The piston joins ball nut to rod in an electric cylinder, guides them in the barrel and stops them turning. Datum is the nut flange's upper face, with the rod fully in.

- Nut: body 24 mm, standing 21 mm above the datum; flange 40 mm with six 4.5 mm holes on a 32 mm circle. Four of them, at 45° to the barrel's grooves, take M4 screws from below; the lower rubber stop is notched there for their heads.
- Rod: M22 × 1.5, thread end 17 mm long, with a 25 mm shoulder.
- Barrel: bore 41 mm; two opposite grooves 6.4 mm wide, out to 22.5 mm radius.
- Upper stop: a rubber face at 90 mm. Travel to it is 50 mm.
- Carried parts: two split wear rings 38 × 41 × 6 mm; a brittle ring magnet 32 × 40 × 4 mm at the upper end; two sliding keys 6 × 20 × 5 mm.

Thrust peaks at 1.44 kN and torque at 1.27 N m. Side load on a wear ring reaches 290 N. The magnet must not take the end-stop blow. 360 a year.

Stop position and travel fix the length: 90 − 50 = 40 mm. I turn the piston from 6061-T6 from both ends, then tap it for the nut and slot it for the keys. Aluminium keeps the moving mass down, and it doesn't disturb the magnet's field.

Below, a 24.03 mm bore 21.5 mm deep takes the nut's body. The M22 thread continues from there to the top. Four M4 threads, 11.2 mm deep, hold the nut.

Outside, a 40.4 mm land separates two 38 mm seats for the wear rings, which are spread 22 mm apart. The land stays clear of the 41 mm barrel, so only the rings rub on the bore. At 290 N a ring sees about 290/(41 × 6) = 1.2 MPa.

A 32 mm neck, 6 mm long, carries the 4 mm magnet and stands 2 mm above it, so the neck meets the rubber first.

The key slots lie in the land, with floors at 17.2 mm radius. The keys reach 22.2 mm and share the torque at about 30 N each.

The model, in build123d:

```python
"""Piston."""

import math
from build123d import *

LEAD_IN = 0.5  # chamfer at the mouth of the nut's bore
RUN_PLAY = 0.03  # added to the bore for the nut's body, on the diameter
PITCH = {2.5: 0.45, 3: 0.5, 4: 0.7, 5: 0.8, 6: 1.0, 8: 1.25}
SPIGOT_H = 3
COVER_Z, COVER_H, SHIELD_T, HOUSING_L, FLANGE_T = 66, 22, 3, 43, 6
SHIELD_Z = COVER_Z + COVER_H
HOUSING_Z = SHIELD_Z + SHIELD_T
FLANGE_Z = HOUSING_Z + HOUSING_L
ADAPTER_Z = FLANGE_Z + FLANGE_T
ADAPTER_H = 18
BLOCK_Z = ADAPTER_Z + ADAPTER_H
BLOCK_H = 30
BARREL_L = 122
BARREL_Z = BLOCK_Z + BLOCK_H
CAP_Z = BARREL_Z + BARREL_L
STROKE = 50
SCREW_Z = BARREL_Z + SPIGOT_H  # the screw's shoulder
RETAINER_T = 4
LOWER_BUMPER_T = 9
UPPER_BUMPER_T = 3
NUT_Z = SCREW_Z + RETAINER_T + LOWER_BUMPER_T
NUT_D = 24
NUT_L = 31
NUT_FLANGE_T = 10
NUT_CIRCLE = 32
PISTON_Z = NUT_Z + NUT_FLANGE_T
PISTON_L = CAP_Z - SPIGOT_H - UPPER_BUMPER_T - STROKE - PISTON_Z
PISTON_D, PISTON_SEAT, PISTON_NECK, PISTON_NECK_L, PISTON_THREAD = 40.4, 38, 32, 6, 11.2  # the neck keeps the bumper off the magnet
PISTON_BORE_L = NUT_L - NUT_FLANGE_T + 0.5
RING_L = 6
RING_PLAY = 0.1
KEY_W, KEY_L, KEY_H, KEY_FLOOR, KEY_AT = 6, 20, 5, 17.2, 17
ROD_THREAD = 22
LOW = (Align.CENTER, Align.CENTER, Align.MIN)
HIGH = (Align.CENTER, Align.CENTER, Align.MAX)


def polar(radius, angle):
    return (radius * math.cos(math.radians(angle)), radius * math.sin(math.radians(angle)))


def four_on(circle, start=0):
    return [polar(circle / 2, start + 90 * k) for k in range(4)]


def top_face(z):
    return Location((0, 0, z))


def under_face(z):
    return Location((0, 0, z), (0, 180, 0))


def both_sides(span, z, along):
    """Two faces that look away from each other along "x" or "y"."""
    if along == "y":
        return [Location((0, s * span / 2, z), (-90 * s, 0, 0)) for s in (1, -1)]
    return [Location((s * span / 2, 0, z), (0, 90 * s, 0)) for s in (1, -1)]


def from_below(points, z):
    return [Location((x, y, z), (0, 180, 0)) for x, y in points]


def rim(builder, z, d):
    """The round edges of that diameter at that height."""
    return builder.edges().filter_by(GeomType.CIRCLE).filter_by(lambda e: abs(e.radius - d / 2) < 1e-3 and abs(e.arc_center.Z - z) < 1e-3 and abs(e.normal().Z) > 0.99)


def drill_depth(d, thread):
    return thread + 2.5 * PITCH[d]


def tapped_hole(d, thread, core=None):
    """A blind thread with its core hole, below z = 0."""
    with BuildPart() as hole:
        Cylinder(d / 2, thread, align=HIGH)
        Cylinder((d - PITCH[d]) / 2, core or drill_depth(d, thread), align=HIGH)
    return hole.part


def seat(d, depth):
    """A bore with its lead-in, below z = 0."""
    with BuildPart() as bore:
        Cylinder(d / 2, depth, align=HIGH)
        Cone(d / 2, d / 2 + LEAD_IN, LEAD_IN, align=HIGH)
    return bore.part


neck = PISTON_L - PISTON_NECK_L
with BuildPart() as piston:
    Cylinder(PISTON_NECK / 2, PISTON_L, align=LOW)
    Cylinder(PISTON_SEAT / 2, neck, align=LOW)
    chamfer(rim(piston, 0, PISTON_SEAT) + rim(piston, neck, PISTON_SEAT) + rim(piston, PISTON_L, PISTON_NECK), 0.3)
    with Locations(top_face(RING_L + RING_PLAY)):  # the land between the wear rings
        Cylinder(PISTON_D / 2, neck - 2 * (RING_L + RING_PLAY), align=LOW)
    with Locations(under_face(0)):
        add(seat(NUT_D + RUN_PLAY, PISTON_BORE_L), mode=Mode.SUBTRACT)
    Hole(ROD_THREAD / 2)
    with Locations(from_below(four_on(NUT_CIRCLE, 45), 0)):
        add(tapped_hole(4, PISTON_THREAD), mode=Mode.SUBTRACT)
    with BuildSketch(*both_sides(2 * KEY_FLOOR, KEY_AT, "x")):
        SlotOverall(KEY_L, KEY_W)
    extrude(amount=KEY_H, mode=Mode.SUBTRACT)

result = piston.part
```
